Under the nose of a robot's upper arm we want to hang an air valve and, beside it, a cable clamp. Coordinates are across and up from the elbow axis, in the plane of the mounting face.

- The nose offers two bosses with M8 threads at (±45, 61).
- Above them is the round nose, about 104 mm in radius round (0, 175).
- The valve goes on the front. Its body is 62 × 60 mm round (22, −12), with M5 screws at (2, 8) and (42, −32), and its side parts reach from −67 to 97 across.
- The clamp goes on the back: a strap 98 mm high and 20 wide round (−106, 0), with M6 screws at 80 mm.

Valve, hoses and cables come to 2 kg and are shaken with up to 5 g in any direction. Coolant and brass dust. Quantity: 1,500 a year.

One flat plate reaches everything, because valve and clamp may use opposite faces. It is laser cut from 7.94 mm 6061-T6, then drilled in a jig and painted.

The thickness comes from the threads. M5 and M6 are tapped straight through the plate with more than one diameter of engagement, so no nuts are needed where a spanner hardly fits. Strength is ample: 2 kg at 5 g, 73 mm below the bosses, gives 7.2 Nm, or about 5.5 MPa across the plate's 125 mm neck.

The outline follows its neighbours. The left wing is 104 mm high to back the whole strap, and the right edge at 104 covers the valve's side parts. Between the two 9 mm screw holes the top edge dips from 72 to 64 mm, which keeps its middle about 7 mm off the round nose.

The model, in OpenSCAD:

```openscad
// Valve bracket.

$fn = 96;
eps = 0.01;

CLAMP_SPAN = 40;
CLAMP_THREAD = 6;
VALVE_THREAD = 5;
BOLT_HOLE = 9;
BRACKET = 7.94;
BRACKET_BOLTS = [[-45, 61], [45, 61]];
// x, y, corner radius
BRACKET_OUTLINE = [
    [-120, -52, 6], [104, -52, 6], [104, 28, 6], [60, 34, 6],
    [58, 72, 6], [32, 72, 4], [22, 64, 6], [-22, 64, 6],
    [-32, 72, 4], [-60, 72, 6], [-66, 52, 6], [-120, 52, 6]
];
BRACKET_CLAMP_AT = [-106, 0];
VALVE_AT = [22, -12];
VALVE_BOLTS = [[-20, 20], [20, -20]];

function xy(p) = [p[0], p[1]];
function unit(v) = v / norm(v);

// Points of the arc that rounds corner b between its neighbours a and c.
function corner_arc(a, b, c) =
    let (
        r = b[2],
        way = unit(xy(b) - xy(a)),
        on = unit(xy(c) - xy(b)),
        turn = atan2(cross(way, on), way * on),
        centre = xy(b) + unit(on - way) * r / cos(turn / 2),
        first = atan2(way[1], way[0]) - 90 * sign(turn),
        steps = ceil(abs(turn) * $fn / 360)
    )
    [for (i = [0 : steps])
        let (angle = first + turn * i / steps)
        centre + r * [cos(angle), sin(angle)]];

module rounded_polygon(outline) {
    n = len(outline);
    polygon([
        for (i = [0 : n - 1])
            each corner_arc(outline[(i + n - 1) % n], outline[i], outline[(i + 1) % n])
    ]);
}

module holes(d, places) {
    for (at = places)
        translate([at[0], at[1], -eps])
            cylinder(d = d, h = BRACKET + 2 * eps);
}

difference() {
    linear_extrude(height = BRACKET)
        rounded_polygon(BRACKET_OUTLINE);

    holes(BOLT_HOLE, BRACKET_BOLTS);

    // clamp threads
    holes(CLAMP_THREAD, [for (v = [-CLAMP_SPAN, CLAMP_SPAN]) [BRACKET_CLAMP_AT[0], v]]);

    // valve threads
    holes(VALVE_THREAD, [for (bolt = VALVE_BOLTS) VALVE_AT + bolt]);
}
```
